- One of two parallel rails for a light carriage in a laboratory instrument. Datum: the shaft's middle; mm.
- Supports: two 2 mm aluminium sheets with reamed 10.00 holes, outer faces at ±149. The shaft is pushed in from one end and must stay put, yet come out again for service.
- Riders: on one shaft, two oil-filled bronze bushes of 10.00 bore, 70 apart over their ends; on the other, an acetal fork with a 10.1 slot.
- Load: up to 10 N across the shaft at any place. Sag below 0.1.
- Tilt of the bushes on the shaft: below 0.001 rad.
- Speed up to 280 mm/s, many short moves, no lubrication in service, damp air and splashes.
- Housing walls at ±154.
- 2,000 a year.

Bronze running for years on its own oil wants a hard, smooth surface, and splashes want one that doesn't rust. Hardened shaft steel, ground and then hard chromed, gives both.

The finished diameter is 9.94 mm. That slides through the reamed holes and leaves 0.06 mm in the bushes, a tilt of 0.06 / 70 = 0.0009 rad. Over the 294 mm between the sheets, 10 N in the middle bends it 0.05 mm.

Threaded ends would need drilling in hard steel and would clamp the thin sheets. Instead each end has a groove, 1.1 mm wide and 8 mm in diameter, for an E-clip outside the sheet. The grooves start at 149.3 mm, so the clips go on without force. The small end float does no harm to a rail.

At 305 mm long the shaft ends 1.5 mm short of the walls. Its 0.5 mm chamfers lead it into holes and bushes.

The model, in CadQuery:

```python
"""Guide shaft."""

import cadquery as cq

BRACE_HALF = 149
SHAFT_D = 10
SHAFT_PLAY = 0.06
SHAFT_L = 305
SHAFT_CLIP = (8, 16, 1)

GROOVE_AT, GROOVE_W, SHAFT_BREAK = BRACE_HALF + 0.3, 1.1, 0.5

r = (SHAFT_D - SHAFT_PLAY) / 2
shaft = cq.Workplane("XY").cylinder(SHAFT_L, r).edges("%CIRCLE").chamfer(SHAFT_BREAK)

# DIN 6799 size 8
groove = (
    cq.Workplane("XY", origin=(0, 0, GROOVE_AT))
    .circle(SHAFT_D)
    .circle(SHAFT_CLIP[0] / 2)
    .extrude(GROOVE_W)
)

result = shaft.cut(groove).cut(groove.mirror("XY"))
```
